Two of these pins hold each of two aluminium heat sinks upright on a circuit board, so a yearly 50,000 modules use 200,000. Each sink has blind holes, 2.0 mm across and 6 deep, in its underside, which must stay 1.0 mm above the board; the board is 1.6 mm thick with 2.3 mm holes, and nothing may reach more than 2.8 mm below its top. The pin is fixed in the sink first and then wave soldered with the other leads; a sink with its devices weighs up to about 130 g.

The pin has to grip aluminium at one end and take solder at the other. A catalogue pin of tinned brass does both: solder wets it, which it would not do on bare aluminium.

The upper end is knurled to 2.08 mm, for a press fit in the 2.0 mm hole. It goes in 4.5 mm and stops 1.5 mm short of the bottom, which leaves room for chips and trapped air. A shoulder, 3 mm across and 1 mm high, sets the gap between sink and board, and is too wide to drop through the board's 2.3 mm hole. The 2 mm tail runs 2.8 mm down from the board's top, so 1.2 mm stands out below for the solder fillet.

CAD program (FreeCAD, mm):

```python
"""Sink pin."""

import FreeCAD as App
import Part
from FreeCAD import Vector

KNURL = 0.08
LEAD_L = 2.8
SINK_LIFT, SINK_PIN, SINK_PIN_DEPTH = 1, 2, 6

collar = Part.makeCylinder(SINK_PIN / 2 + 0.5, SINK_LIFT)
shank = Part.makeCylinder(
    (SINK_PIN + KNURL) / 2, SINK_PIN_DEPTH - 1.5, Vector(0, 0, SINK_LIFT)
)  # knurled
lead = Part.makeCylinder(SINK_PIN / 2, LEAD_L, Vector(0, 0, -LEAD_L))

pin = collar.multiFuse([shank, lead]).removeSplitter()

result = pin
Part.show(result)
```
